Inside a toy's crank box, one gear links the incoming pinion to the crank gear. Measure x leftwards from the box's mid-plane.

- In: 10 teeth, module 0.4, shift +0.4, at 11.2 mm centres, from x −3.8 to 1.2. An 18.2 mm wheel on the same axis as that pinion starts at x 1.2.
- Out: 26 teeth, module 0.5, unshifted, at 12.5 mm, from x −1.2 to 0.4. Its hub is 4.6 mm across and runs on past both faces.
- Bearings: two plastic forks, 1.4 mm thick, with 2.5 mm bores and inner faces at x ±5.2.

All teeth are 20 degrees. A stall puts 2.2 N on the input teeth and 3.3 N on the output. It turns at 90 rpm without grease, and a child drops it into place. One per toy, 200,000 toys a year.

Centres and modules give 46 teeth in and 24 out. Their order along the axis comes from what they must miss. The 46-tooth wheel, 19 mm across, sits at x −3.5 to −2.2, 1.0 mm clear of the crank gear's face and 0.7 mm clear of its hub. The 24-tooth gear runs from there to x 0, so it stays 1.2 mm from the neighbouring wheel and still overlaps the crank gear by 1.2 mm.

I mould the bearing stubs in one with the gear, in acetal. That saves a steel pin and leaves the child a single piece to drop in. The stubs are 2.4 mm, with 3.2 mm shoulders at x ±5.0 that allow 0.2 mm of float each way. Even with all 5.5 N on one fork, the 3.2 mm core sees about 5.5 x 7.9 / 3.2 = 14 MPa.

Both gears are dished inside a 1.1 mm rim, down to a web of 1.3 mm within the 24-tooth gear and 1.1 mm outside it. Only the 3.2 mm core stays solid and thick, and it may sink a little or hold a small void.

The part in FreeCAD (millimetres):

```python
"""Transfer gear. A compound gear on moulded stubs; z = 0 is the wheel's right face."""

import math
import FreeCAD as App
import Part
from FreeCAD import Vector

FINE_DRAFT = 0.6
MODULE, CRANK_MODULE, PRESSURE_ANGLE = 0.4, 0.5, 20
WHEEL_FORM = (MODULE, -0.4, 0.75, 1.65, 0.1)
CRANK_FORM = (CRANK_MODULE, 0, 1.0, 1.25, 0.06)
TRANSFER_TEETH = 46
DRIVER_TEETH = 24
TRANSFER_W, TRANSFER_FACE, DRIVER_FACE = -3.5, 1.3, 2.2     # the driver ends 1.2 short of the 18.2 mm wheel beside it
STUB_D, STUB_SHOULDER_D, STUB_SHOULDER_W, STUB_END_W = 2.4, 3.2, 5.0, 7.0
GEAR_RIM, GEAR_DISH = 1.1, 0.2


def polar(radius, degrees):
    return Vector(radius * math.cos(math.radians(degrees)), radius * math.sin(math.radians(degrees)), 0)


def pad(diameter, base, top, draft):
    """A round boss drawn from base to top with draft."""
    height = abs(top - base)
    far_r = diameter / 2 - height * math.tan(math.radians(draft))
    return Part.makeCone(diameter / 2, far_r, height, Vector(0, 0, base), Vector(0, 0, top - base))


def straight(diameter, base, top, lead_in):
    """A peg without draft, with a chamfer on its far end."""
    peg = Part.makeCylinder(diameter / 2, abs(top - base), Vector(0, 0, base), Vector(0, 0, top - base))
    return peg.makeChamfer(lead_in, [e for e in peg.Edges if abs(e.CenterOfMass.z - top) < 1e-6])


def toothed(teeth, form):
    """An involute spur gear's face, with a tooth on +x."""
    module, shift, addendum, dedendum, thinning = form
    pitch_r, angle = module * teeth / 2, math.radians(PRESSURE_ANGLE)
    base_r, tip_r, root_r = pitch_r * math.cos(angle), pitch_r + module * addendum, pitch_r - module * dedendum
    thickness = module * (math.pi / 2 + 2 * shift * math.tan(angle)) - thinning

    def half(radius):
        roll = math.acos(min(base_r / radius, 1))
        return math.degrees(thickness / 2 / pitch_r + math.tan(angle) - angle - math.tan(roll) + roll)

    step, edges = 360 / teeth, []
    for k in range(teeth):
        def at(radius, side):
            return polar(radius, k * step + side * half(radius))

        middle_r = (base_r + tip_r) / 2
        edges += [
            Part.makeLine(at(root_r, -1), at(base_r, -1)),
            Part.Arc(at(base_r, -1), at(middle_r, -1), at(tip_r, -1)).toShape(),
            Part.makeLine(at(tip_r, -1), at(tip_r, 1)),
            Part.Arc(at(tip_r, 1), at(middle_r, 1), at(base_r, 1)).toShape(),
            Part.makeLine(at(base_r, 1), at(root_r, 1)),
            Part.makeLine(at(root_r, 1), polar(root_r, (k + 1) * step - half(root_r))),
        ]
    return Part.Face(Part.Wire(edges))


def teeth_between(teeth, form, base, top):
    face = toothed(teeth, form)
    face.translate(Vector(0, 0, base))
    return face.extrude(Vector(0, 0, top - base))


def dish(teeth, form, hub_d, face, floor):
    """The dish between a wheel's hub and its rim."""
    module, _, _, dedendum, _ = form
    rim_d = module * (teeth - 2 * dedendum) - 2 * GEAR_RIM
    low, depth = Vector(0, 0, min(face, floor)), abs(floor - face)
    return Part.makeCylinder(rim_d / 2, depth, low).cut(Part.makeCylinder(hub_d / 2, depth, low))


top = TRANSFER_FACE + DRIVER_FACE
gear = teeth_between(TRANSFER_TEETH, WHEEL_FORM, 0, TRANSFER_FACE)
gear = gear.fuse(teeth_between(DRIVER_TEETH, CRANK_FORM, TRANSFER_FACE, top))
gear = gear.cut(dish(TRANSFER_TEETH, WHEEL_FORM, STUB_SHOULDER_D, 0, GEAR_DISH))
gear = gear.cut(dish(DRIVER_TEETH, CRANK_FORM, STUB_SHOULDER_D, top, TRANSFER_FACE + GEAR_DISH))
for side, root in ((1, top), (-1, 0)):
    shoulder, end = side * STUB_SHOULDER_W - TRANSFER_W, side * STUB_END_W - TRANSFER_W
    gear = gear.fuse(pad(STUB_SHOULDER_D, root, shoulder, FINE_DRAFT))
    gear = gear.fuse(straight(STUB_D, shoulder, end, 0.2))

result = gear.removeSplitter()
Part.show(result)
```
